It carries the screw that racks a breaker in and out of its cradle, with the small levers around it. Datum: the middle of the breaker's face; x across, y rearward, z up from the cradle's underside.

- It is welded onto a floor whose top is at z = 19 mm.
- Screw: 12 mm, along y at x 41, z 41, carried at two places. Keep y = 115.5 to 153 free round it for a lock wheel, thrust block and collar.
- A lock plate (x 27.7 to 29.7, z 22 to 53) slides 6 mm along y, right through. Its cross pin, 4 mm thick, lies at z 38 from x 5.7 to 27.7 and stops against a face at y = 112.
- A light spring, 6 mm outside and of 0.7 mm wire, hooks on at x 16, y 112, z 38. Its other end sits on the lock plate at y 144, z 38.
- Two 5 mm studs, pressed in along x: at y 145, z 34 in a face at x = 4.8, and at y 146, z 41 in a face at x = 70.2.
- Sideways load: 1.5 kN at the rear bearing.
- Yearly need: 3,000.

All these seats can stand up from one base, so the bracket is a single 3 mm sheet of S235, laser cut and folded.

Two legs carry the screw. The front one has its face at y = 112, where it also stops the lock plate's pin; the rear one stands at y = 166, behind the room for wheel, block and collar. The screw's bores are 12.1 mm. They are drilled in line after folding, since bends would put them out of line. 1.5 kN on 12 x 3 mm is 42 MPa, which a slowly turned screw can stand.

Two side lugs, 24 mm wide, are folded up for the studs, and their seats are reamed. The lock plate runs close over the base, so its slots, 2.4 mm wide, run on down through the bends of both legs. The spring needs no extra part: its hook goes round the 2 mm bridge between two 3 mm holes. The hook stands out 0.9 mm in front of the leg. At z = 38, just where the lock plate's pin stops, the pin would strike it and the plate would end 0.9 mm short of its 6 mm, so both holes lie 5 mm higher, at z = 40.5 and 45.5. There the hook clears the pin by over 1 mm. It sits at z = 43, not at the brief's 38, which a hook round this flat leg cannot keep with the pin at the same height; the spring can take the slight slope.

The bracket is zinc plated together with the floor, after welding: zinc under the weld would give off harmful fume and leave pores.

The part in OpenSCAD (millimetres):

```openscad
// Screw bracket. Its legs carry the racking screw and the lock plate, its lugs the pointer and the index lever.

$fn = 96;
eps = 0.01;

SIDES = [-1, 1];
PLAY = 0.2;  // end play of levers and links
WASHER = [6.4, 12, 1.6];
WHEEL_T = 6;
POST_L = 16;
POST_NECK = 2.5;
STUD_SEAT = 5;
HOOK_EYE = 3;  // in sheet, a hook goes round the bridge between two holes
HOOK_BRIDGE = 2;
HOOK_EYES = [for (s = SIDES) s * (HOOK_EYE + HOOK_BRIDGE) / 2];
PORT = [41, 41];
FRAME_T = 3;
SCREW_D = 12;
FLOOR_Z = 16;
LEG_Y = [112, 166];
LEG_X = [11, 60];
LEG_TOP = 60;
LOCK_WHEEL = 22;
LOCK_T = 2;
LOCK_X = PORT[0] - LOCK_WHEEL / 2 - 0.3 - LOCK_T;
LOCK_TOP = 53;
LOCK_POST_Z = 38;
HOOK_RISE = 5;  // lifts the spring's hook clear of the lock plate's pin, which stops against the front leg
INDEX_X = 6.5;
INDEX_PIVOT = [145, 34];
INDEX_LUG_X = INDEX_X - WASHER[2] - PLAY / 2;
POINTER_X = 64;
POINTER_PIVOT = [146, PORT[1]];
POINTER_LUG_X = POINTER_X + WHEEL_T + PLAY;
LOCK_SPRING_X = LOCK_X + LOCK_T - POST_L + POST_NECK;

function polar(centre, radius, angle) = centre + radius * [cos(angle), sin(angle)];

function heading(a, b) = atan2(b[1] - a[1], b[0] - a[0]);

// The arc of one face of a sheet round the bend at b; hand is 1 for the left face, -1 for the right one.
function bend(a, b, c, hand, t, r) =
    let (
        way = heading(a, b),
        turn = (heading(b, c) - way + 540) % 360 - 180,
        s = sign(turn),
        centre = polar(b, (r + t / 2) / cos(turn / 2), way + turn / 2 + 90 * s),
        radius = r + t / 2 - hand * s * t / 2,
        steps = ceil($fn * abs(turn) / 360)
    )
    [for (i = [0 : steps]) polar(centre, radius, way - 90 * s + turn * i / steps)];

// One face of a sheet, from end to end of its middle line.
function face(path, hand, t, r) =
    let (n = len(path))
    [
        polar(path[0], hand * t / 2, heading(path[0], path[1]) + 90),
        for (i = [1 : n - 2]) each bend(path[i - 1], path[i], path[i + 1], hand, t, r),
        polar(path[n - 1], hand * t / 2, heading(path[n - 2], path[n - 1]) + 90)
    ];

// Extrudes a profile along an axis: (y, z) along x, (x, z) along y.
module prism(axis, start, end) {
    if (axis == "x")
        translate([start, 0, 0]) rotate([90, 0, 90]) linear_extrude(end - start) children();
    else
        translate([0, end, 0]) rotate([90, 0, 0]) linear_extrude(end - start) children();
}

// Holes along an axis, d across.
module bores(axis, d, centres, start, end) {
    prism(axis, start - eps, end + eps)
        for (c = centres) translate(c) circle(d = d);
}

// Sheet of thickness t bent along its middle line path, with the inside radius t.
module folded(axis, path, start, end, t) {
    right = face(path, -1, t, t);
    left = face(path, 1, t, t);
    prism(axis, start, end)
        polygon(concat(right, [for (i = [len(left) - 1 : -1 : 0]) left[i]]));
}

y0 = LEG_Y[0] + FRAME_T / 2;
y1 = LEG_Y[1] + FRAME_T / 2;
mid = FLOOR_Z + 1.5 * FRAME_T;
lug = POINTER_LUG_X + FRAME_T / 2;
index_lug = INDEX_LUG_X - FRAME_T / 2;

module bracket() {
    difference() {
        union() {
            folded("x", [[y0, LEG_TOP], [y0, mid], [y1, mid], [y1, LEG_TOP]], LEG_X[0], LEG_X[1], FRAME_T);
            folded("y", [[LEG_X[1] - 1, mid], [lug, mid], [lug, 50]],
                   POINTER_PIVOT[0] - 12, POINTER_PIVOT[0] + 12, FRAME_T);
            folded("y", [[LEG_X[0] + 1, mid], [index_lug, mid], [index_lug, 43]],
                   INDEX_PIVOT[0] - 12, INDEX_PIVOT[0] + 12, FRAME_T);
        }
        bores("x", STUD_SEAT, [INDEX_PIVOT], INDEX_LUG_X - FRAME_T, INDEX_LUG_X);
        bores("y", SCREW_D + 0.1, [PORT], LEG_Y[0], LEG_Y[1] + FRAME_T);
        for (y = [y0, y1])  // the lock plate's slots run on through the bends
            translate([LOCK_X - PLAY, y - 9, FLOOR_Z])
                cube([LOCK_T + 2 * PLAY, 18, LOCK_TOP + PLAY - FLOOR_Z]);
        bores("y", HOOK_EYE, [for (u = HOOK_EYES) [LOCK_SPRING_X, LOCK_POST_Z + HOOK_RISE + u]], LEG_Y[0], LEG_Y[0] + FRAME_T);
        bores("x", STUD_SEAT, [POINTER_PIVOT], POINTER_LUG_X, POINTER_LUG_X + FRAME_T);
    }
}

bracket();
```
